- Facing for the flat steel end plate of a warehouse cart; it frames the controls and shelters them from knocks.
- Datum: cart's middle, heights from its belly.
- Push buttons at x 123, 175 and 227, height 104: bezels 40 across and 7 high on the end plate, caps reaching 11.
- Display 40 square at (0, 62), its front 7.9 off the end plate; a stuck-on frame 47 square surrounds it.
- Sensor window 60 × 23 at (0, 131.5); key switch 28 across at (0, 18).
- Two rubber bumpers on the panel's face, held by M5 screws from behind at x ±228 and ±324, height 27.
- Nameplate 158 × 60 at (-197, 91).
- Room: corner blocks start at x ±385; end plate from 0 to 149 high.
- Cold store, damp.
- 400 a year.

Thickness is settled by the controls. At 7.94 mm the panel is flush with the display, and the 7 mm button bezels lie just below its face. Of the buttons, only the caps stand out, by 3 mm.

It is laser-cut from 5052 aluminium, which resists damp, and powder-coated. The outline is 760 × 132 mm, 5 mm short of each corner block, with R30 corners.

One slot, 150 × 46 mm, takes all three buttons with 3 mm round the bezels. The display's opening is 41 mm square, so the 47 mm frame covers its edge. Notches of 70 × 25 mm in the long edges clear the window and the key switch, and their mouths are rounded to R3.

Six M5 screws hold the panel: four beside the notches and one near each upper outer corner. The lower outer corners need none, because the bumpers' screws clamp them.

CAD program (CadQuery, mm):

```python
"""End panel."""

import cadquery as cq

THICK = 7.94
CLEARANCE_HOLE = {3: 3.4, 4: 4.5, 5: 5.5, 6: 6.6, 8: 9, 10: 11, 12: 12.5, 14: 15}
PANEL, PANEL_Z, PANEL_R, PANEL_NOTCH, PANEL_BLEND = (760, 132), 77, 30, (70, 25), 3
PANEL_SCREWS = [(s * x, PANEL_Z + z) for s in (-1, 1) for x, z in ((52, 45), (52, -45), (337, 45))]
DISPLAY = 40
DISPLAY_Z = 62
BUTTON_X, BUTTON_PITCH, BUTTON_Z, BUTTON_SLOT = 175, 52, 104, 46
BUMPER_X = 276
BUMPER_Z = 27
INSERT_SCREW_X = (-48, 48)
BUMPER_SCREWS = [(s * BUMPER_X + x, BUMPER_Z) for s in (-1, 1) for x in INSERT_SCREW_X]
BOTH = (-1, 1)


notches = (  # for the window and the key
    cq.Workplane("XY")
    .pushPoints([(0, PANEL_Z + s * PANEL[1] / 2) for s in BOTH])
    .rect(PANEL_NOTCH[0], 2 * PANEL_NOTCH[1])
    .extrude(THICK)
    .edges("|Z")
    .fillet(5)
)

panel = (
    cq.Workplane("XY")
    .moveTo(0, PANEL_Z)
    .rect(*PANEL)
    .extrude(THICK)
    .edges("|Z")
    .fillet(PANEL_R)
    .cut(notches)
)

# the mouths of the notches
panel = (
    panel.edges("|Z and (>Y or <Y)")
    .filter(lambda e: abs(e.Center().x) < PANEL_NOTCH[0])
    .fillet(PANEL_BLEND)
)

panel = (
    panel.moveTo(0, DISPLAY_Z)
    .rect(DISPLAY + 1, DISPLAY + 1)
    .cutBlind(THICK)
    .moveTo(BUTTON_X, BUTTON_Z)
    .slot2D(2 * BUTTON_PITCH + BUTTON_SLOT, BUTTON_SLOT)
    .cutBlind(THICK)
    .pushPoints(PANEL_SCREWS + BUMPER_SCREWS)
    .circle(CLEARANCE_HOLE[5] / 2)
    .cutBlind(THICK)
)

result = panel
```
